This upright wall closes the right side of a sweeper's roller tunnel and joins the rear axle and rider's platform to the frame; 200 are needed a year. With x forward from the rear axle and z up from the road, in mm, it hangs under a frame tube (underside z 419, x -365 to 725) and meets an axle saddle (top z 209.7, x ±75), a 28 mm bush at (225, 122), a 22 mm post at (295, 391), a bin rail (x -422 to 155, z 218 to 256), the tunnel's front sheet at x 600, its rear sheet at x 284 (z 72 to 270, then sloping back to x 212, z 353), its back wall at x 182 (z 327 to 419), a 38 × 25 mm stub at (-480, 249.5), M8 and M6 mop threads at (-185, 209) and (-371, 209.6), and a 15.875 mm platform axle at (-480, 215). That axle pushes down with 7.3 kN, while a 19 mm bar at x -440 pushes up with 6.3 kN, acting at x -435. A 280 mm roller centred on (440, 140) leaves sideways, behind a cover on M6 threads at (375, 300) and (470, 300), and nothing may hang below z 55.

Every interface lies in one plane, so this is one flat laser-cut plate of 4.76 mm S235, welded along its top edge.

The roller sets the largest opening: an arch of 143 mm radius, 3 mm clear all round and open at the bottom. It leaves 25 mm of plate in front and 136 mm above, where the two cover threads sit. Below z 146, though, the strip in front meets the sloping lower edge, and left plain it would run out into a sharp 41° point at (583, 118), beside the hands that draw the roller out. So its end is rounded to a 5 mm radius, and stops at z 126.

The rear arm is 64 mm high, from z 192 to 256, and so backs the bin rail. It is weakest at the M6 mop thread, x -371, where the two platform forces leave 7.3 × 109 - 6.3 × 64 = 393 N·m. Over the 2900 mm³ left beside the hole that is about 135 MPa. The axle bears on its hole with 97 MPa.

Between x -110 and 100 the lower edge steps up to 209.7, the saddle's top. The lowest edge is at z 63. Two windows of 170 × 80 mm take out 0.48 kg each. A 36 mm finger above the axle hole backs the stub's upper edge and runs on to z 383.

CAD program (CadQuery, mm):

```python
"""Right side plate."""

import math

import cadquery as cq

T5 = 4.76
RAIL = 50.8
RAIL_X = (-365, 725.4)
RAIL_TOP = 470
RAIL_LOW = RAIL_TOP - RAIL
SADDLE_Z = 197
SADDLE_SIZE = (150, 69.85, 12.7)
ROLLER_AT = (440, 140)
ROLLER_R = 140
ROLLER_PIVOT = (225, 122)
PLATE_LOW, HATCH_R, HATCH_KNOBS = 63, ROLLER_R + 3, ((375, 300), (470, 300))
HOOD_X = 600
PEDAL_AT = (-480, 215)
PEDAL_BORE = 16.1
PEDAL_LOCK = 150
MOP_AT, MOP_SWING = (-185, 209), 24  # its pivot; it rides up 75 before its legs meet the heads of two screws
MOP_RAKE, MOP_EYE = 30, 15  # slope of the legs' upper edge, and its distance from the pivot
MOP_TURN = math.radians(MOP_RAKE - MOP_SWING)
MOP_PEG = (
    MOP_AT[0] - 185 * math.cos(MOP_TURN) - (MOP_EYE + 5) * math.sin(MOP_TURN),
    MOP_AT[1] - 185 * math.sin(MOP_TURN) + (MOP_EYE + 5) * math.cos(MOP_TURN),
)


def outline(*corners):
    """A plate with (u, v) or (u, v, radius) corners."""
    shape = cq.Workplane("XZ").polyline([c[:2] for c in corners]).close().extrude(T5 / 2, both=True)
    for u, v, *radius in corners:
        if radius:
            shape = shape.edges(cq.selectors.NearestToPointSelector((u, 0, v))).fillet(*radius)
    return shape


def side_plate_blank():
    shelf, lock = SADDLE_Z + SADDLE_SIZE[2], PEDAL_AT[1] + PEDAL_LOCK
    blank = outline(
        (RAIL_X[0], RAIL_LOW),
        (RAIL_X[0], 256, 12),
        (PEDAL_AT[0] + 18, 256, 10),
        (PEDAL_AT[0] + 18, lock + 18, 16),
        (PEDAL_AT[0] - 18, lock + 18, 16),
        (PEDAL_AT[0] - 18, 192, 12),
        (-130, 192, 10),
        (-110, shelf, 10),
        (100, shelf, 10),
        (185, PLATE_LOW, 20),
        (535, PLATE_LOW, 10),
        (HOOD_X + 8, 146, 10),
        (HOOD_X + 8, RAIL_LOW),
    )
    for middle, d in ((ROLLER_PIVOT, 28.2), (PEDAL_AT, PEDAL_BORE), (MOP_AT, 8), (MOP_PEG, 6)):
        blank = blank.cut(cq.Workplane("XZ").center(*middle).circle(d / 2).extrude(T5, both=True))
    windows = (
        cq.Workplane("XZ")
        .pushPoints([(-220, 345), (10, 345)])
        .rect(170, 80)
        .extrude(T5, both=True)
        .edges("|Y")
        .fillet(30)
    )
    return blank.cut(windows)


# the roller is drawn out here
arch = (
    cq.Workplane("XZ")
    .center(ROLLER_AT[0], 0)
    .slot2D(2 * ROLLER_AT[1] + 2 * HATCH_R, 2 * HATCH_R, 90)
    .extrude(T5, both=True)
)
knobs = cq.Workplane("XZ").pushPoints(HATCH_KNOBS).circle(3).extrude(T5, both=True)

plate = side_plate_blank().cut(arch).cut(knobs)
plate = plate.edges(
    cq.selectors.NearestToPointSelector((ROLLER_AT[0] + HATCH_R, 0, PLATE_LOW))
).fillet(5)  # the arch's front foot, else a sharp point beside the hands

result = plate
```
